We need the driven pulley for a robot's shoulder, 500 a year. It fixes to the hollow input of a reducer. That input is Ø34 outside and Ø21 inside, stands 6 mm out of the housing and has six M3 threads on Ø27.5 in its end face.

Take that end face as zero, outwards positive. The belt is 9 mm wide with 3 mm round teeth, and its middle runs at +1 mm. A 24-tooth motor pulley drives it, and the reducer must turn at half the motor's speed. The motor peaks at 1.44 N m; the reducer input reaches about 2,830 rpm. A cover lies at +10.5 mm. Keep the bore open.

Half speed from 24 teeth means 48 teeth, with a tip diameter of 45.08 mm. The peak torque is 1.44 × 2 = 2.9 N m, or 126 N at the belt's pitch radius of 22.9 mm, so aluminium is ample and keeps the fast-turning inertia low.

The blank is turned and drilled, then the teeth are grooved. It is 10 mm wide for the 9 mm belt, from −4 to +6 mm. A Ø34 recess laps 4 mm over the reducer's end: this centres the pulley and puts the belt in line, while leaving 2 mm to the housing.

A 3 mm web takes the six screws. Their heads sit in a second Ø34 recess, level with the outer face, so nothing comes nearer than 4.5 mm to the cover. The Ø21 bore continues the reducer's.

The model, in FreeCAD:

```python
"""J2 pulley."""

import math
import FreeCAD as App
import Part
from FreeCAD import Vector

CLEAR = {2: 2.4, 2.5: 2.9, 3: 3.4, 4: 4.5, 5: 5.5, 8: 9}

# UNIT25C, the slimmer cup type
bore = 21
in_d = 34
in_pcd = 27.5
teeth = 48  # of its pulley
lap = 4  # of its pulley over the input end

BELT_PITCH = 3
BELT_LAND = 0.38
GROOVE_D = 2
GROOVE_DEPTH = 1.28
GROOVE_FLARE = 15
PULLEY_W, PULLEY_WEB = 10, 3  # driven pulleys: width, web
Z = Vector(0, 0, 1)


def polar(r, angle):
    return r * math.cos(math.radians(angle)), r * math.sin(math.radians(angle))


def bolt_circle(pcd, count, start=0):
    return [polar(pcd / 2, start + 360 * k / count) for k in range(count)]


def pitch_radius(teeth):
    return teeth * BELT_PITCH / math.tau


def tip_diameter(teeth):
    return round(2 * (pitch_radius(teeth) - BELT_LAND), 2)


def pulley_blank():
    """A pulley that laps over a reducer's input end, which lies on z = 0."""
    start, top = -lap, PULLEY_W - lap
    edge = 0.3
    outer = tip_diameter(teeth) / 2
    seat, inner, recess = in_d / 2, bore / 2, (in_pcd + 6.5) / 2
    line = [
        (outer - edge, start), (outer, start + edge),
        (outer, top - edge), (outer - edge, top),
        (recess + edge, top), (recess, top - edge), (recess, PULLEY_WEB),
        (inner + edge, PULLEY_WEB), (inner, PULLEY_WEB - edge),
        (inner, edge), (inner + edge, 0),
        (seat, 0), (seat, start + edge), (seat + edge, start),
    ]
    points = [Vector(x, 0, z) for x, z in line]
    profile = Part.Face(Part.makePolygon(points + points[:1]))
    body = profile.revolve(Vector(0, 0, 0), Z, 360)

    # pulley screws
    holes = [Part.makeCylinder(CLEAR[3] / 2, PULLEY_WEB + 1, Vector(x, y, -0.5))
             for x, y in bolt_circle(in_pcd, 6)]
    return body.cut(holes)


blank = pulley_blank()
start = -lap
width = PULLEY_W

tip, r, flare = tip_diameter(teeth) / 2, GROOVE_D / 2, math.radians(GROOVE_FLARE)
apex = r - GROOVE_DEPTH - r / math.sin(flare)
mouth = (r - apex) * math.tan(flare)

# the round floor of the groove runs tangent into its flared sides
centre = r - GROOVE_DEPTH
side_x = tip + centre - r * math.sin(flare)
side_y = r * math.cos(flare)
a = Vector(side_x, side_y, start)
b = Vector(side_x, -side_y, start)
c = Vector(tip + r, -mouth, start)
d = Vector(tip + r, mouth, start)
groove = Part.Face(Part.Wire([
    Part.Arc(a, Vector(tip - GROOVE_DEPTH, 0, start), b).toShape(),
    Part.LineSegment(b, c).toShape(),
    Part.LineSegment(c, d).toShape(),
    Part.LineSegment(d, a).toShape(),
])).extrude(Z * width)

pulley = blank.cut([groove.rotated(Vector(0, 0, 0), Z, 360 * k / teeth) for k in range(teeth)])

result = pulley
Part.show(result)
```
